- The front of a floor robot rests on this roller, which trails in a swivelling fork.
- Pin: steel, 3 mm, fixed in the fork, level, 11 mm above the floor and 5.5 behind the swivel axis.
- Fork cheeks: 18.4 apart at their closest.
- Load: about 3 N in normal driving; 15 N, half the robot's weight, when the nose drops off a sill.
- Motion: 0.29 m/s, endless, with frequent turns on the spot, when the fork swings round under load.
- Floor: wood, tiles and rugs, with grit and hair, sometimes wet. It must not mark the floor.
- Life 1,000 hours, without grease. 50,000 a year.

Acetal runs dry on a steel pin, takes up hardly any water and doesn't mark floors, so the roller needs neither bush nor tyre.

The pin's height fixes the radius at 11. A plain cylinder would scrub along its whole width each time the fork swings round. So the tread is a barrel: 22 across in the middle and 16.8 at the ends, and it turns on a small patch. It is 18 wide, with 0.2 to each cheek.

Solid acetal this thick would sink and shrink out of round. Both sides are cored 8 deep, which leaves a rim, a hub about 6.4 across and a web of 2 in the middle. The mould parts at that web, where the tread is widest.

The bore is 3.2 in the middle and opens to 3.4 at its ends, which gives the core pins their draft and grit a way out.

The model, in FreeCAD:

```python
"""Caster roller, drawn about its own middle with the pin's axis along z; in the robot that axis lies level."""

import FreeCAD as App
import Part
from FreeCAD import Vector

CASTER_D = 22.0
CASTER_W = 18.0

half, r = CASTER_W / 2, CASTER_D / 2
tread = Part.Arc(Vector(r - 2.6, 0, -half), Vector(r, 0, 0), Vector(r - 2.6, 0, half)).toShape()
points = [(r - 2.6, half), (r - 4, half), (r - 4.2, 1), (3.3, 1), (3.1, half), (1.7, half), (1.6, 0), (1.7, -half), (3.1, -half), (3.3, -1), (r - 4.2, -1), (r - 4, -half), (r - 2.6, -half)]
outline = Part.makePolygon([Vector(x, 0, z) for x, z in points])
profile = Part.Face(Part.Wire([tread] + outline.Edges))
roller = profile.revolve(Vector(0, 0, 0), Vector(0, 0, 1), 360)

result = roller
Part.show(result)
```
